- Needed: 40 a year, two on each robot arm.
- Purpose: holds a bundle of upright cables where it passes a turning joint, so that a tug on the cable loop doesn't reach the plugs.
- Fixed to: the flat end face of a metal bracket, with two M3 threads 19 mm apart, 4 mm above the bracket's underside.
- Moving neighbour: a link's cheek swings overhead, 13 to 27 mm out from that face. At its lowest it comes down to 9.5 mm above the underside within 5 mm of the centreline, and lower further aside. The cables must pass outside the cheek.
- Nothing may hang below the underside.
- Cables are held by a 2.5 x 1 mm cable tie.
- Load: a 50 N tug in any direction. Dry room, but the bracket holds a servo that runs to 80 C, and may get as hot.

The cables have to be held beyond 27 mm, under a cheek that leaves little height. That gives a flat T: a foot on the bracket and a slim arm reaching out 30 mm.

The arm is 8 mm high and 10 mm wide, so it stays in the strip where the cheek leaves 9.5 mm. The foot is 28 mm wide for the two screws and only 4 mm thick, so it ends well before the cheek.

A 3.3 x 1.4 mm slot runs sideways through the arm, 3 mm from its tip. The tie loops round that tip and pulls the cables against its end.

It is printed solid in polycarbonate, lying flat, so the layers run along the arm. The middle of the bundle lies about 30 mm beyond the foot, so a 50 N tug up or down bends the root with 50 x 30 / (10 x 8² / 6) = 14 MPa, about a third of the 40 MPa or so that polycarbonate still bears along its layers at 80 C. Corners of 1.5 mm radius ease the root.

The foot is weaker. Its screws sit 4 mm from the edge on which it tilts, so each pulls with 50 x 34 / 4 / 2 = 213 N. The screw's axis is 3 mm from the end of the root's rounded corner, so this bends the foot with up to 213 x 3 / (8 x 4² / 6) = 30 MPa.

This sets the material. At 80 C ABS keeps only about half its strength, some 17 MPa, and would miss the load on a hot bracket. Polycarbonate carries it with 40 / 30 = 1.3 times the strength needed.

CAD program (FreeCAD, mm):

```python
"""Harness anchor, printed in polycarbonate because ABS is too weak at 80 C."""

import FreeCAD as App
import Part
from FreeCAD import Vector

CLEAR = 3.4
ANCHOR_REACH = 30
ANCHOR_WIDE = 10
ANCHOR_HIGH = 8
ANCHOR_FOOT = (28, 4)
ANCHOR_TIP = 3
ANCHOR_SCREWS = 19
TIE_WIDE = 2.5
TIE_THICK = 1
TIE_PLAY = 0.4
TIE_IN_ANCHOR = Vector(0, ANCHOR_TIP - ANCHOR_REACH, ANCHOR_HIGH / 2)


def anchor_seats(out):
    return [Vector(k * ANCHOR_SCREWS / 2, -out, ANCHOR_HIGH / 2) for k in (-1, 1)]


def block(x, y, z):
    return Part.makeBox(x[1] - x[0], y[1] - y[0], z[1] - z[0], Vector(x[0], y[0], z[0]))


def bores(seats, diameter, depth):
    return [Part.makeCylinder(diameter / 2, depth, at, Vector(0, 1, 0)) for at in seats]


foot = block((-ANCHOR_FOOT[0] / 2, ANCHOR_FOOT[0] / 2), (-ANCHOR_FOOT[1], 0), (0, ANCHOR_HIGH))
arm = block((-ANCHOR_WIDE / 2, ANCHOR_WIDE / 2), (-ANCHOR_REACH, 0), (0, ANCHOR_HIGH))
anchor = foot.fuse(arm).removeSplitter()

# upright edges of the arm: two at its tip, two where it meets the foot
corners = [
    e for e in anchor.Edges
    if abs(e.CenterOfMass.z - ANCHOR_HIGH / 2) < 1e-4
    and abs(abs(e.CenterOfMass.x) - ANCHOR_WIDE / 2) < 1e-4
]
anchor = anchor.makeFillet(1.5, corners)

tie_high = TIE_WIDE + 2 * TIE_PLAY
tie = Part.makeBox(
    ANCHOR_FOOT[0], TIE_THICK + TIE_PLAY, tie_high,
    TIE_IN_ANCHOR - Vector(ANCHOR_FOOT[0] / 2, 0, tie_high / 2),
)
anchor = anchor.cut(tie)
for bore in bores(anchor_seats(ANCHOR_FOOT[1]), CLEAR, ANCHOR_FOOT[1]):
    anchor = anchor.cut(bore)

result = anchor
Part.show(result)
```
